- Top plate of a wafer tape stretcher. Lift, frame seat, lid hinge and latch all hold to it, so the working force closes here.
- Datum: stage axis and top face; operator at −y.
- Covers below end at x ±199.5 and y 280; the console's top edge is at y −200.4.
- Seat ring above: spigot 163.84, M5 screws, four on radius 139 and eight on 113. It presses down with 920 N at full load.
- Lift below: four spacers at (±112, ±108) with 11.9 pilots and M6 threads, pulling down 1,625 N together. The stage has only 1.5 mm of play in the seat.
- Hinge blocks at (±179.6, 252): a 5 mm dowel, and M6 at 18 before and behind. They lift with 1,010 N.
- Latch shaft at (0, −185) in 14 mm bushes. The lid's post, 20 × 16, swings in at y −168.5 to −152.5 and lifts with 1,530 N at y −166.
- Pillars at (±192, −182) and (±192, 258.5), two M5 each, 20 apart.
- Blocks of the lid's gas struts, on top: M5 at (±170, ±10.5).
- Round the latch, below: two 5 mm stop pins at (±24.9, −192.6), which stand out 6 and stop the cam on the latch shaft; sensor well, M4 at (±29, −161.5); lock bridge, M5 at (±45, −194) and (±45, −184), which takes 1,700 N sideways when someone pulls the locked lever.
- Also below, all M4: cover blocks at (±192, 33) and (±192, 53), cable ties at (−150, 160), (−135, 243) and (−174, 190), earth screw at (165, 125). The lid's earth wire has an M4 in the rear edge at x −70.
- Open wafers above.
- Yearly need: 60.

Lift and lid pull this plate in opposite directions, so it bends across its large bore. It is 400 × 480 × 15 in anodised 6061. With all the load taken at the middle, the narrowest section sees 1,530 × 166 / ((400 − 164 − 10) × 15² / 6) ≈ 30 MPa, far below the alloy's yield. It weighs about 7 kg, against 20 in steel.

The stage has 1.5 mm of play, so the lift must hang true to the seat. The 164 bore centres the seat's spigot, and four recesses of 12 × 3 underneath centre the spacers. These are cut from below in one set-up with the holes of latch and hinge.

A slot of 40 × 23 lets the lid's post swing in. The screws into pillars and spacers are sunk, so their heads stay under the surface. Threads for the parts hung below are blind, which leaves the face under the wafers closed there.

CAD program (build123d, mm):

```python
"""Deck. Here z = 0 is the underside; the top face lies at z = 15."""

import math
from build123d import *

def corners(x, y):
    return [(-x, -y), (-x, y), (x, -y), (x, y)]


def polar(r, angle):
    return r * math.cos(math.radians(angle)), r * math.sin(math.radians(angle))


def circle_of(r, count, start=0):
    return [polar(r, start + k * 360 / count) for k in range(count)]


PITCH = {3: 0.5, 4: 0.7, 5: 0.8, 6: 1, 8: 1.25, 10: 1.5, 12: 1.75}
CORE = {3: 2.5, 4: 3.3, 5: 4.2, 6: 5, 8: 6.8, 10: 8.5, 12: 10.2}
CLEAR = {3: 3.4, 4: 4.5, 5: 5.5, 6: 6.6, 8: 9}
COUNTERBORE = {3: 6.5, 4: 8, 5: 10, 6: 11, 8: 14.5}
SIDES = (-1, 1)
UP = (0, 0, 1)
DOWN = (0, 0, -1)
REAR = (0, 1, 0)
LEFT = (-1, 0, 0)
RIGHT = (1, 0, 0)
EDGE = 0.5  # the usual chamfer
TIGHT = 0.02  # a pressed pin's hole is reamed so much under the pin
DOWEL_D, DOWEL_L = 5, 16  # the hinge's dowels sit half in each piece; the latch's stop pins stand out by CAM_T
DOWEL_PRESS = DOWEL_D - TIGHT
WIDTH = 400
SHEET = 1.5
CONSOLE_X, CONSOLE_PLAY = WIDTH / 2 - SHEET, 0.5  # the console slides over the frame with so much play a side, 0.4 once it is coated
INNER_X = CONSOLE_X - CONSOLE_PLAY
DECK_FRONT = -200
DECK_REAR = 280
DECK_T = 15
DECK_BORE = 164
BASE_REAR = DECK_REAR - SHEET
PILLAR_T = 12
PILLAR_W = 40
PILLAR_X, PILLAR_Y = INNER_X - PILLAR_T / 2, (-182, BASE_REAR - PILLAR_W / 2)
PILLAR_PITCH, PILLAR_EDGE_HOLE = 20, 15.5
PILLAR_SCREWS = [(s * PILLAR_X, y + k * PILLAR_PITCH / 2) for s in SIDES for y in PILLAR_Y for k in SIDES]
COVER_Y = (PILLAR_Y[0], 43, PILLAR_Y[1] + PILLAR_EDGE_HOLE)
COVER_BLOCK_PITCH = 20
COVER_BLOCK_SCREWS = [(s * PILLAR_X, COVER_Y[1] + k * COVER_BLOCK_PITCH / 2) for s in SIDES for k in SIDES]
SPIGOT_H = 3
SEAT_SCREW_R = 113
SEAT_BASE_SCREWS = circle_of(139, 4) + circle_of(SEAT_SCREW_R, 8, 22.5)  # the eight under the frame seat make ring and deck bend as one
SPACERS = corners(112, 108)
SPACER_PILOT = (12, 2.5)
LID_R = 170
HINGE_Y = 252
DRY_BUSH_D = 14
DRY_FLANGE_T = 1
HINGE_BLOCK = (17, 56, 52)
HINGE_BLOCK_PITCH = 36
HINGE_BLOCK_X = LID_R + DRY_FLANGE_T + 0.1 + HINGE_BLOCK[0] / 2
HINGE_SCREWS = [(s * HINGE_BLOCK_X, HINGE_Y + k * HINGE_BLOCK_PITCH / 2) for s in SIDES for k in SIDES]
HINGE_DOWELS = [(s * HINGE_BLOCK_X, HINGE_Y) for s in SIDES]  # one each, so that the blocks swivel into line
LATCH_Y, LATCH_ANGLE, LATCH_SWING = -185, -36, 108
LATCH_SLOT, LATCH_SLOT_Y = (40, 23, 3.5), -161.5
CAM_T = 6
CAM_TAIL = (32, 12)
TAIL_R = 26  # the stop pins meet the cam's tail here
TAIL_ANGLE = math.degrees(math.asin((CAM_TAIL[1] + DOWEL_D) / 2 / TAIL_R))
LATCH_PINS = [(x, LATCH_Y + y) for x, y in (polar(TAIL_R, LATCH_ANGLE + TAIL_ANGLE), polar(TAIL_R, LATCH_ANGLE - LATCH_SWING - TAIL_ANGLE))]
WELL_SCREWS = [(s * 29, LATCH_SLOT_Y) for s in SIDES]
LOCK_BRIDGE_SCREWS = [(s * 45, y) for s in SIDES for y in (-194, -184)]
STRUT_FACE_X = 180
DECK_BLOCK = (20, 36, 20)
DECK_BLOCK_PITCH = 21
DECK_BLOCK_X = STRUT_FACE_X - DECK_BLOCK[0] / 2
DECK_BLOCK_SCREWS = [(s * DECK_BLOCK_X, k * DECK_BLOCK_PITCH / 2) for s in SIDES for k in SIDES]
DECK_TIES = {"inputs": (-150, 160, 0), "fan middle": (-135, 243, 90), "fan left": (-174, 190, 0)}
DECK_EARTH = (165, 125)
BOND_X = -70
HANGS = (Align.CENTER, Align.CENTER, Align.MAX)


def at(x, y, z, out=UP):
    return Plane((x, y, z), x_dir=REAR if out[0] else LEFT if out == REAR else RIGHT, z_dir=out).location


def level(points, z, out=UP):
    return [at(x, y, z, out) for x, y in points]


def drill(places, d, deep):
    with Locations(*places):
        Cylinder(d / 2, deep, align=HANGS, mode=Mode.SUBTRACT)


def tap_blind(places, size, deep):
    drill(places, size, deep)
    drill(places, CORE[size], deep + 3 * PITCH[size])


def under_size(d):
    """The stock drill that goes before a reamer."""
    return round(20 * (d - 0.2) + 0.1) / 20


def ream_blind(places, d, deep):
    drill(places, d, deep)
    drill(places, under_size(d), deep + 1)


def sink(size):
    """Depth of the counterbore for a socket cap screw."""
    return size + 0.3


def counterbore(places, size, through):
    drill(places, CLEAR[size], through)
    drill(places, COUNTERBORE[size], sink(size))


with BuildPart() as deck:
    with BuildSketch():
        with Locations((0, (DECK_FRONT + DECK_REAR) / 2)):
            Rectangle(WIDTH, DECK_REAR - DECK_FRONT)
        Circle(DECK_BORE / 2, mode=Mode.SUBTRACT)
        with Locations((0, LATCH_SLOT_Y)):
            RectangleRounded(*LATCH_SLOT, mode=Mode.SUBTRACT)
    extrude(amount=DECK_T)
    chamfer(deck.edges().group_by(Axis.Z)[-1], EDGE)
    counterbore(level(PILLAR_SCREWS, DECK_T), 5, DECK_T)
    counterbore(level(SPACERS, DECK_T), 6, DECK_T)
    drill(level(SPACERS, 0, DOWN), SPACER_PILOT[0], SPIGOT_H)
    drill(level(HINGE_SCREWS, DECK_T), CLEAR[6], DECK_T)
    drill(level(HINGE_DOWELS, DECK_T), DOWEL_PRESS, DECK_T)
    drill(level(SEAT_BASE_SCREWS + DECK_BLOCK_SCREWS, DECK_T), 5, DECK_T)
    drill([at(0, LATCH_Y, DECK_T)], DRY_BUSH_D, DECK_T)
    ream_blind(level(LATCH_PINS, 0, DOWN), DOWEL_PRESS, DOWEL_L - CAM_T)
    tap_blind(level([*COVER_BLOCK_SCREWS, *WELL_SCREWS, DECK_EARTH, *[tie[:2] for tie in DECK_TIES.values()]], 0, DOWN), 4, 10)
    tap_blind(level(LOCK_BRIDGE_SCREWS, 0, DOWN), 5, 10)
    tap_blind([at(BOND_X, DECK_REAR, DECK_T / 2, REAR)], 4, 10)

result = deck.part
```
